- Job: seal a motor's rear cover to its housing against dust and splash water.
- All positions are from the motor's axis, in the plane of the joint.
- The opening has 40 mm radius. Four bosses of 7.2 mm radius, centred at (±23.3, ±39.4), stand into it.
- On each boss sits a screw head 7 mm across, outside the sealed room.
- The cover's M4 screws pass at (±39, ±23), also outside the sealed room.
- The cover is a painted casting, not machined; the housing's face is machined. They are held 1 mm apart by solid stops at those screws. The cover's recess has 43.15 mm radius.
- The joint is opened for service. 10,000 needed a year.

An unmachined, painted cover isn't flat enough for a thin hard gasket, and the cover's few screws shouldn't have to press hard. Closed-cell EPDM foam follows both faces at low force and doesn't soak. It is cut from sheet on a steel-rule die.

The sheet is 1.5 mm thick, so the 1 mm gap squeezes it by a third. The inner edge follows the opening and its bosses. The outer edge is a circle of 43.1 mm radius, which stays inside the cover's screws, so their threads need no seal. Round each screw head it turns inward in a notch of 3.9 mm radius, 0.4 mm clear of the head. That leaves a band about 3 mm wide all the way round. Corners are rounded by 1 and 2 mm.

The model, in build123d:

```python
"""Cover gasket."""

from build123d import *

TIE_ALONG, TIE_OUT = 23.3, 39.4  # centres of the four bosses and of the screw heads on them
TIES = [(i * TIE_ALONG, j * TIE_OUT) for j in (1, -1) for i in (1, -1)]
MOUTH_R, TIE_BOSS_R, TIE_NOTCH_R = 40, 7.2, 3.9
COVER_GASKET_T = 1.5
COVER_GASKET_R = 43.1

with BuildPart() as gasket:
    with BuildSketch(mode=Mode.PRIVATE) as mouth:
        Circle(MOUTH_R)
        with Locations(*TIES):
            Circle(TIE_BOSS_R, mode=Mode.SUBTRACT)
        fillet(mouth.vertices(), 2)
    with BuildSketch() as outline:
        Circle(COVER_GASKET_R)
        with Locations(*TIES):
            Circle(TIE_NOTCH_R, mode=Mode.SUBTRACT)
        fillet(outline.vertices(), 1)
        add(mouth.sketch, mode=Mode.SUBTRACT)
    extrude(amount=COVER_GASKET_T)

result = gasket.part
```
